An air sander hangs under a robot's polishing head on a two-part coupling. You design the lower part, which stays on the sander. Zero is the joint face, and depths go down from it.

- Upper part, steel: face Ø46, with a spigot of Ø23.96, 23 mm long. Round the spigot, 13 mm down, runs a groove with a floor of Ø21.96, 6 mm wide. A 4 mm dowel stands out 5 mm, 17.5 mm from the axis; call its direction 0°.
- Sander: top face 40 mm down, with four M4 threads, 7 mm usable, on Ø35 at 45°, 135°, 225° and 315°.
- An air fitting rises from the sander at 0°, its nearest flat 24 mm from the axis.

The motor's torque peaks at 5.4 N·m, and the pad presses with 50 N. The sander weighs about 3 kg and may point any way. It should come off without opening the head. Dusty place; 100 a year.

A plain sleeve does this. It is turned from 6061, light where weight counts against the slide, then drilled and tapped.

It is Ø46 like the face above, which leaves 1 mm to the air fitting, and 40 mm tall. The Ø24 bore guides the spigot over its full 23 mm.

Two M6 set screws, opposite each other at 90° and 270°, press into the spigot's groove 13 mm down. They can be reached from outside, so the sander comes off with one key. If they slacken by less than the groove's depth of 1 mm, its edges still keep the sander from falling. But 1 mm is a single turn of an M6 screw, and in dry threads the sander could shake both screws that far and drop. So they go in with medium-strength thread locker, which still yields to the key. Each time the sander is put back, the threads are brushed clean and get fresh locker; the sander then rests until it has cured, about a day at room temperature. The dowel enters a 4.1 mm hole and keeps the air fittings in line; at full torque it would see 5.4 / 0.0175 = 310 N.

Four M4 × 25 screws fix the sleeve to the sander. Their heads are sunk 22 mm, so 18 mm are clamped and 7 enter the housing. Two shallow grooves run round the outside; the upper one leaves 0.7 mm beside the head holes.

The part in build123d (millimetres):

```python
"""Coupling socket. The joint face, zero in the brief, lies at z = -95 here; depths go down from it, and 0 degrees is +X."""

import math
from build123d import *

class Sizes:
    """A named set of sizes. Round things are given by their radius."""

    def __init__(self, **sizes):
        self.__dict__.update(sizes)


CORNERS = (45, 135, 225, 315)
CLEAR = {2.5: 2.9, 3: 3.4, 4: 4.5, 5: 5.5, 6: 6.6, 8: 9, 12: 13.5}
HEADS = {2.5: 4.5, 3: 5.5, 4: 7, 5: 8.5, 6: 10, 8: 13, 12: 18}
COUPLING = Sizes(ring=22, radius=23, neck=20.5, top=-73, shoulder=-82, split=-95, spigot=12, spigot_end=-118, bottom=-135, screws=17.5, lock=-108)


def at(origin, z=(0, 0, 1), x=None):
    """A frame at origin with the given z and x axes."""
    return Location(Plane(origin, x or ((0, 1, 0) if abs(z[0]) > 0.9 else (1, 0, 0)), z))


def polar(radius, angles, z=0):
    return [Rot(0, 0, a) * Pos(radius, 0, z) for a in angles]


def broken(points, edge=0.4):
    """A half section (radius, height) with its square outside corners chamfered; a third number is that corner's own chamfer."""
    area = sum(a[0] * b[1] - b[0] * a[1] for a, b in zip(points, points[1:] + points[:1]))
    out = []
    for before, here, after in zip(points[-1:] + points[:-1], points, points[1:] + points[:1]):
        p = Vector(here[:2])
        u, v = Vector(before[:2]) - p, Vector(after[:2]) - p
        size = here[2] if len(here) > 2 else min(edge, round(0.35 * min(u.length, v.length), 1))
        if size and p.X > 0 and abs(u.normalized().dot(v.normalized())) < 0.3 and v.cross(u).Z * area > 0:
            out += [tuple(p + w.normalized() * size)[:2] for w in (u, v)]
        else:
            out.append(here[:2])
    return out


def section(points, edge=0.4):
    """The sketch that a turned piece is revolved from."""
    return Face(Wire.make_polygon([(r, 0, z) for r, z in broken(points, edge)]))


def spun(points, place=Location(), edge=0):
    return Solid.revolve(section(points, edge), 360, Axis.Z).moved(place)


def rod(radius, low, high, place=Location()):
    return Solid.make_cylinder(radius, high - low).moved(place * Pos(0, 0, low))


def drilled(d, depth):
    """A blind hole from z = 0 down, with the point of a 140 degree drill."""
    return spun([(0, 0), (d / 2, 0), (d / 2, -depth), (0, -depth - 0.182 * d)])


def through(d, depth):
    return rod(d / 2, -depth, 0)


def counterbored(d, sunk, depth):
    head = math.ceil(HEADS[d] + 0.5) / 2
    return spun([(0, 0), (head, 0), (head, -sunk), (CLEAR[d] / 2, -sunk), (CLEAR[d] / 2, -depth), (0, -depth)])


def cut(tool, places=(Location(),), frame=Location()):
    add([tool.moved(frame * p) for p in places], mode=Mode.SUBTRACT)


def coupling_socket_section():
    c = COUPLING
    grooves = [p for z in (c.lock - 14, c.lock + 5) for p in ((c.radius, z, 0), (c.radius - 0.8, z), (c.radius - 0.8, z + 1.5), (c.radius, z + 1.5, 0))]
    return [(c.spigot, c.bottom), (c.radius, c.bottom), *grooves, (c.radius, c.split, 0.8), (c.spigot, c.split, 0.8)]


def lock_places(radius):
    return [Rot(0, 0, a) * at((radius, 0, COUPLING.lock), (1, 0, 0)) for a in (90, 270)]


c = COUPLING
with BuildPart() as part:
    revolve(section(coupling_socket_section()), Axis.Z)
    cut(counterbored(4, 22, c.split - c.bottom), polar(c.screws, CORNERS, c.split))
    cut(through(6, c.radius - c.spigot + 1), lock_places(c.radius))  # M6; the set screws go in with medium-strength thread locker
    cut(drilled(4.1, 6), [Pos(c.screws, 0, c.split)])

result = part.part
```
